A lift actuator pushes a 30 mm square tie bar through a fork, and this is the fork's outboard side, 600 a year. With y astern and z up from the bar's axis, the actuator's 10 mm pin lies at (20, 54), an M8 bolt crosses the bar at (20, 0), and a bridge plate whose edge it meets lies on the bar at z 15 to 19, from y 6 to 116. Its inner face stands 8 mm off the bar's flank, where a crank link turns, and that link's M10 screw has a head of 17.5 mm at (148, 0) that must stay free and within reach. The actuator gives 1,500 N along y, shared by two sides, outdoors in dust and rain.

The part takes 750 N at the pin and passes it down to the bridge and the bolt. A flat plate is enough, so I laser-cut it from 4 mm S235 and weld it to the bridge's edge.

An upright ear, 36 mm wide, carries the pin. Where it rises from the plate's long part at z 23, the moment is 750 N x 31 mm = 23 N m. The section's modulus is 864 mm³, so the stress is about 27 MPa. The pin hole is 10.3 mm, close enough that the pin doesn't knock, and the M8 bolt gets 9 mm. Round that bolt the plate drops to z -24.

The long part stands 4 mm above the bridge, which leaves room for a fillet weld. It runs on to y 168, with a 19 mm hole round the link's screw head, so a key reaches the screw with the fork in place.

The part in FreeCAD (millimetres):

```python
"""Outer cheek."""

from math import sin, tan
import FreeCAD as App
import Part
from FreeCAD import Vector

CLEARANCE = {3: 3.4, 4: 4.5, 5: 5.5, 6: 6.6, 8: 9, 10: 11, 12: 13}  # holes for screws
BEAM_Z = 388
SQUARE = 30
PIVOTS = (-158, 148)
CRANK_UP = 68
TIE_Z = BEAM_Z + CRANK_UP
TIE_OVER = 20
PIN_HEAD_HOLE = 19
CHEEK_T = 4
FORK_Y = 20
ROD_Z = 510
EYE_D = 10


def rounded(corners, x):
    """A closed wire at x through corners (y, z, radius)."""
    points, stops = [Vector(x, c[0], c[1]) for c in corners], []
    for k, (corner, p) in enumerate(zip(corners, points)):
        a, b = (points[k - 1] - p).normalize(), (points[(k + 1) % len(points)] - p).normalize()
        half, r = a.getAngle(b) / 2, corner[2]
        stops.append([p + a * (r / tan(half)), p + (a + b).normalize() * (r / sin(half) - r), p + b * (r / tan(half))])
    edges = []
    for k, stop in enumerate(stops):
        edges.append(Part.Arc(*stop).toShape())
        edges.append(Part.LineSegment(stop[-1], stops[(k + 1) % len(stops)][0]).toShape())
    return Part.Wire(edges)


back = PIVOTS[1] + TIE_OVER
foot = [(FORK_Y - 18, -24, 14), (FORK_Y + 16, -24, 10), (FORK_Y + 24, -SQUARE / 2, 6)]
holes = [(FORK_Y, ROD_Z - TIE_Z, EYE_D + 0.3), (PIVOTS[1], 0, PIN_HEAD_HOLE)]

ear, top = ROD_Z - TIE_Z + 16, SQUARE / 2 + CHEEK_T + 4
corners = [(FORK_Y - 18, ear, 14), *foot, (back, -SQUARE / 2, 8), (back, top, 10), (FORK_Y + 18, top, 6), (FORK_Y + 18, ear, 14)]
part = Part.Face(rounded(corners, -CHEEK_T / 2)).extrude(Vector(CHEEK_T, 0, 0))
for y, z, d in [(FORK_Y, 0, CLEARANCE[8]), *holes]:
    part = part.cut(Part.makeCylinder(d / 2, CHEEK_T, Vector(-CHEEK_T / 2, y, z), Vector(1, 0, 0)))

result = part
Part.show(result)
```
